Each of a dispenser's three linear belts is tightened by drawing an idler fork along a flat bed with an M4 screw. This part is the fixed abutment for that screw's head.
- The bed offers two M3 threads, 36 apart, on a line across the belt.
- The screw's axis is midway between them, 5 above the bed and parallel to it.
- The fork's back is 6.5 from the line of threads at mid-adjustment, and moves 2.5 either way. All of that travel must stay usable.
- The screw pulls with 110 N, twice the belt's tension.
- It is fitted and adjusted by hand with hex keys.
- Three go into every machine, so 900 a year.

A plain bar does this job: 6061-T6 flat stock, 8 x 10 mm, sawn to 46 mm and drilled in a jig. It has three clearance holes and no threads, since the bed and the fork hold those.

Two 3.4 mm holes pass down through the 10 mm height, 36 mm apart. One 4.5 mm hole crosses the 8 mm thickness at half height, in line with the screw. With 4 mm of bar on each side of the thread line, the fork can use its full 5 mm before it touches.

The pull bends the bar between its screws. At the cross hole, 5.5 mm of height remains, so the stress is (110 x 36 / 4) / (5.5 x 8² / 6) = 17 N/mm², far below what the alloy bears.

CAD program (CadQuery, mm):

```python
"""Jack bar."""

import cadquery as cq

CLEARANCE = {3: 3.4, 4: 4.5, 5: 5.5, 6: 6.6}  # ISO 273 medium

TENSIONER_W = 46
TENSIONER_Y = 18
JACK_T, JACK_H = 8, 10

result = (
    cq.Workplane("XY")
    .box(JACK_T, TENSIONER_W, JACK_H, centered=(True, True, False))
    # Clearance holes for screws
    .cut(
        cq.Workplane("YZ", origin=(-JACK_T / 2, 0, JACK_H / 2))
        .circle(CLEARANCE[4] / 2)
        .extrude(JACK_T)
    )
    .cut(
        cq.Workplane("XY")
        .pushPoints([(0, -TENSIONER_Y), (0, TENSIONER_Y)])
        .circle(CLEARANCE[3] / 2)
        .extrude(JACK_H)
    )
)
```
